This part closes the open front of a small gear case and holds the free end of the idler gear's fixed axle. Take the axle's centre as datum. The case's front face is 68 mm wide, from 14 mm above to 18.5 mm below it, with M3 threads at 29.5 mm either side, 4 mm above and below. The axle is 7.96 mm in diameter and ends 10 mm ahead of the face. A 16 mm thrust washer bears on the plate from behind. A flat 2 mm cover lies on the case's top and reaches 10 mm ahead of the face, so the plate may not stand higher than the case. When someone leans on the rover, the axle pushes up or down with 920 N and the gear pushes forward with 400 N. A circuit board begins 16 mm ahead of the face. It works dry and indoors; 20 a year.

Two loads size this plate. The 920 N goes into the bore: over 8 x 10 mm that is 11.5 MPa. The 400 N thrust bends the plate between screws 59 mm apart: 400 x 59 / 4 = 5,900 N mm on a section of 22 x 10 mm beside the bore, or 16 MPa. Aluminium 6061 carries both easily.

So a stock flat bar, 30 x 10 mm, does the job. It is sawn to 68 mm, the width of the case, and its wide faces stay as supplied. Only the holes need accuracy: the bore is reamed to 8 mm for the axle, and four 3.4 mm holes take the screws.

The bar's top is level with the case's, and its lower edge ends 2.5 mm above the case's underside. At 10 mm it supports the axle to its very end and leaves 6 mm before the board for the screw heads.

The model, in CadQuery:

```python
"""Idler plate."""

import cadquery as cq

ROCKER_Z = 120
CLEAR = {2: 2.4, 3: 3.4, 4: 4.5, 5: 5.5, 6: 6.6}
GEAR_BORE = 8
CASE_IN = 25
CASE_WALL = 9
CASE_TOP = 134
CASE_OUT = CASE_IN + CASE_WALL
IDLER_T = 10
IDLER_H = 30
IDLER_SCREWS = [(s * (CASE_IN + CASE_WALL / 2), z) for s in (-1, 1) for z in (-4, 4)]

top = CASE_TOP - ROCKER_Z
plate = (
    cq.Workplane("XY")
    .center(0, top - IDLER_H / 2)
    .rect(2 * CASE_OUT, IDLER_H)
    .extrude(IDLER_T)
    .cut(cq.Workplane("XY").circle(GEAR_BORE / 2).extrude(IDLER_T))
    .cut(cq.Workplane("XY").pushPoints(IDLER_SCREWS).circle(CLEAR[3] / 2).extrude(IDLER_T))
)

result = plate
```
